A hydropneumatic cylinder helps a robot lift its arm, and this tube is its pressure body. Starting from its foot end, a 70 mm piston with soft seals works between 45 and 367 mm; its 40 mm rod leaves at the other end. A screwed cap closes each end, with an M76x2 thread from 5 to 18 mm in and a sealed spigot that reaches 40 mm in; the caps' shoulders are 429 mm apart. Oil enters the rod side at 377 mm through two 8 mm ways at right angles, from a surrounding block that is made to suit. Two gas vessels, 76 mm thick, lie alongside with their axes 115 mm from the tube's. Pressure is up to 128 bar at rest and 160 in fast moves, for years of cycles. Annual quantity: 500.

Pressure, fatigue and a smooth bore are what matter. I start from S355 cylinder tube, which can be welded to the oil block, turn both ends, and hone the bore last so that welding can't spoil it.

With 95 mm outside, the wall is 12.5 mm. At 160 bar the hoop stress at the bore is 54 MPa; the edge of a port may triple that to about 160, still under half of yield. The vessels would allow a thicker tube, but it isn't needed.

The oil pulls on the rod-end cap with 41 kN. In the thread's relief 9.2 mm of wall remains, and the stress is 17 MPa.

The piston enters through a thread wider than its seals. Behind each thread a 15° cone, 6 mm long, leads them into the bore. The ports' edges start 6 mm beyond the piston's travel, so the seals never cross them.

CAD program (CadQuery, mm):

```python
"""Barrel. Z runs along the axis toward the rod's end; the foot end, from which the brief measures, is at Z 105."""

import cadquery as cq

barrel_d = 95
barrel_bore = 70
barrel_z = (105, 534)
barrel_thread = 76
manifold_z = 458
manifold_t = 36

thread_l, cone_l, cone_h = 18, 6, 1.6  # 15 degrees lead the seals into the bore
port_z = manifold_t - 12

r, b, t, (z0, z1) = barrel_d / 2, barrel_bore / 2, barrel_thread / 2, barrel_z
mouth = [(r, 0), (t, 0), (t, thread_l), (t + 0.3, thread_l), (t + 0.3, thread_l + 4), (b + cone_h, thread_l + 4), (b, thread_l + 4 + cone_l)]
barrel = (
    cq.Workplane("XZ")
    .polyline([*((x, z1 - z) for x, z in mouth), *((x, z0 + z) for x, z in mouth[::-1])])
    .close()
    .revolve(360, (0, 0, 0), (0, 1, 0))
)

# the piston goes in from the foot, and stops short of the ports
port_y = cq.Workplane("XZ", origin=(0, r, manifold_z + port_z)).circle(8 / 2).extrude(20)
port_x = cq.Workplane("YZ", origin=(-r, 0, manifold_z + port_z)).circle(8 / 2).extrude(20)

result = barrel.cut(port_y).cut(port_x)
```
